- Travels on a lead screw in an artificial hand and pulls two fingers shut at once.
- Datum: the screw's axis. Thread 4 x 0.9 mm, trapezoidal, stainless steel.
- It slides in an aluminium channel, 10.1 mm wide, whose floor lies 3.55 mm below the axis. A motor lies 5.5 mm above it.
- The channel is 32.3 mm long and the stroke is 25 mm.
- Two 0.8 mm braided tendons leave forward, 3.6 mm to each side of the axis. Each ends in a stopper knot, up to 3 mm across and 2.4 mm long, which must be easy to fit and replace.
- Pull: 116 N in all when driving, 150 N when holding a heavy bag.
- The nut must not turn with the screw.
- Greased; 200 a year.

Brass runs well on a stainless screw and mills quickly from flat bar.

The block is 10 mm wide and 7 mm high, so the channel's walls stop it turning with 0.05 mm of play each side. At 4.5 mm long it leaves 2.8 mm of the channel spare after the stroke.

That length holds five turns of thread. They offer about π x 3.55 x 0.45 x 5 = 25 mm², so 150 N gives 6 MPa.

The tendons pass through 1 mm eyes on both sides of the screw. Equal pulls balance. When one finger alone meets the object, it takes the whole pull, and 116 x 3.6 = 420 N mm cocks the nut until its ends bear on the channel's walls, with up to 420 / 4.5 = 93 N each. Greased, at a friction of 0.12, that costs 2 x 0.12 x 93 = 22 N, a fifth of the pull, but the nut doesn't jam. Each knot lies in a 3 mm notch, 2.4 mm deep, at the back, and 2.1 mm of brass in front takes its pull. The notches open to the back and the side, so a knot can be drawn in and seen. A notch is only 2.6 mm wide from its inner wall to the block's side, and the thread leaves no room further in, so a 3 mm knot stands out 0.4 mm and would rub on a plain channel's wall. The channel's designer is therefore asked for a groove in each wall at the axis's height, 3.4 mm high and 0.5 mm deep, for the knot to run in. It leaves the knot 0.1 mm of air even when the nut lies against that wall, and the nut 1 mm of flat side to bear on above and below. A 4.5 mm T-slot cutter takes the groove to full depth up to 2.25 mm from each end of the channel, and the knots come no nearer than 2.4 mm. It must not run on to the front, where a screw hole lies 0.45 mm behind the wall. The knots are drawn into their notches once the nut lies in the channel. Corners are rounded by 0.8 mm.

The model, in CadQuery:

```python
"""Twin drive nut."""

import cadquery as cq

GAP = 0.3  # a knot's notch lies this much further out than its eye; the knot stands out into a groove of the channel's wall
TENDON_HOLE = 1
LEAD_D = 4
NUT_L, NUT_W, NUT_H, NUT_EYE, NUT_CORNER, KNOT_D, KNOT_L = 4.5, 10, 7, 3.6, 0.8, 3, 2.4

sides = [-1, 1]

nut = (
    cq.Workplane("XY")
    .rect(NUT_W, NUT_H)
    .extrude(NUT_L)
    .edges("|Z")
    .fillet(NUT_CORNER)
    .faces(">Z")
    .workplane(origin=(0, 0, NUT_L))
    .hole(LEAD_D)
    .pushPoints([(side * NUT_EYE, 0) for side in sides])
    .hole(TENDON_HOLE)
)

for side in sides:
    x = NUT_EYE + GAP
    knot = cq.Workplane("XY").moveTo(side * x, 0).circle(KNOT_D / 2).extrude(KNOT_L)
    notch = (
        cq.Workplane("XY")
        .moveTo(side * (x + NUT_W) / 2, 0)
        .rect(NUT_W - x, KNOT_D)
        .extrude(KNOT_L)
    )
    nut = nut.cut(knot).cut(notch)

result = nut
```
